In a wearable hydraulic hand, this link carries a finger's pull from a ring lever down to a rocker. Take the upper pivot as datum: a 4.7 mm cross-shaped axle that must turn freely in the link. A second such axle lies 64 mm below and must be locked against turning, with its arms at 13° to the line between the two. Cranks on that axle continue at the same 13° to a pin 24 mm further on, which takes the load. The pull reaches 93 N. The link moves in a gap 8.2 mm wide and belongs to a building system with round holes of 4.9 mm every 8 mm, each with a recess 6.2 mm wide and 0.8 mm deep at both mouths for a pin's collar or lip. It is used indoors and gets splashed; 180,000 are needed a year.

The pull does not run along the link. It runs from the upper pivot to a pin beyond the bend, and passes the locked axle at 64 × 24 × sin 13° / 87.5 = 4 mm. The link therefore bends as well as stretches.

It is a flat bar, 7.4 mm wide and 3.8 mm thick, with nine holes at the system's pitch. The lower end hole is a cross turned by 13°, and the other eight are round. At the round hole next to the cross, about 7.4 mm² remains. Tension gives 12.5 MPa there and bending about 16 MPa, 28 MPa in all before any notch effect. ABS would leave little margin, so I choose polycarbonate.

It is injection moulded. Pockets between the holes leave a 1 mm web and even walls. All holes and pockets draw in one direction, so the tool needs no slides.

The model, in CadQuery:

```python
"""Pull link. The origin is the middle of the lower, locked axle's hole; X runs up to the upper pivot at x = 64, and Z along the axles."""

import math
import cadquery as cq

PITCH = 8
BEAM_W, THIN_T = 7.4, 3.8
HOLE_D, RECESS_D, RECESS_H = 4.9, 6.2, 0.8
CROSS_HOLE_D, CROSS_HOLE_FREE, CROSS_HOLE_ARM = 4.62, 4.8, 1.9
END_GAP = 0.1  # the pockets' cutters start this far outside the faces
POCKET_L, POCKET_W, POCKET_RING_D, WEB = 3, 5.2, 6.9, 1
DRAFT, HOLE_DRAFT = 0.6, 1.5
HOLE_SLOPE = math.tan(math.radians(HOLE_DRAFT))
PULL_L, PULL_KINK = 8, 13


def pin_hole(length=THIN_T, beyond=1, slope=HOLE_SLOPE):
    """The room of a round hole along Z: a straight seat in the middle, and a recess at each mouth for a pin's collar or lip."""
    land = length / 2 - RECESS_H
    half = [
        (HOLE_D / 2, land),
        (RECESS_D / 2 - RECESS_H * slope, land),
        (RECESS_D / 2 + beyond * slope, length / 2 + beyond),
        (0, length / 2 + beyond),
    ]
    return (
        cq.Workplane("XZ")
        .polyline(half + [(r, -z) for r, z in reversed(half)])
        .close()
        .revolve(360, (0, 0, 0), (0, 1, 0))
    )


def axle_hole(length=THIN_T + 2, draft=DRAFT):
    """The room of a cross hole along Z; its arms along X grip."""
    along_x = cq.Sketch().rect(CROSS_HOLE_D + 1, CROSS_HOLE_ARM).circle(CROSS_HOLE_D / 2, mode="i")
    along_y = cq.Sketch().rect(CROSS_HOLE_ARM, CROSS_HOLE_FREE + 1).circle(CROSS_HOLE_FREE / 2, mode="i")
    room = cq.Workplane("XY").placeSketch(along_x).extrude(length / 2, both=True, taper=-draft)
    return room.union(cq.Workplane("XY").placeSketch(along_y).extrude(length / 2, both=True, taper=-draft))


def pocket(thickness=THIN_T, recessed=(True, True), width=POCKET_W):
    """The two waisted pockets that core a beam out between two holes; their mouths run into the recesses of round ones."""
    mouth = -thickness / 2 - END_GAP
    outline = (
        cq.Sketch()
        .rect(POCKET_L, width)
        .push([(-PITCH / 2, 0), (PITCH / 2, 0)])
        .circle(POCKET_RING_D / 2, mode="s")
        .reset()
    )
    room = (
        cq.Workplane("XY", origin=(0, 0, mouth))
        .placeSketch(outline)
        .extrude((thickness - WEB) / 2 + END_GAP, taper=DRAFT)
    )
    for side, joined in zip((-1, 1), recessed):
        if joined:
            room = room.union(
                cq.Workplane("XY", origin=(side * POCKET_L / 2, 0, mouth))
                .rect(POCKET_L + 0.4, width)
                .extrude(RECESS_H + END_GAP, taper=DRAFT)
            )
    return room.union(room.mirror("XY"))


link = (
    cq.Workplane("XY", origin=(PULL_L * PITCH / 2, 0, 0))
    .slot2D(PULL_L * PITCH + BEAM_W, BEAM_W)
    .extrude(THIN_T / 2, both=True, taper=DRAFT)
)

for k in range(1, PULL_L + 1):
    link = link.cut(pin_hole().translate((k * PITCH, 0, 0)))

link = link.cut(axle_hole().rotate((0, 0, 0), (0, 0, 1), -PULL_KINK - 90))

for k in range(PULL_L):
    link = link.cut(pocket(recessed=(k > 0, True)).translate(((k + 0.5) * PITCH, 0, 0)))

result = link
```
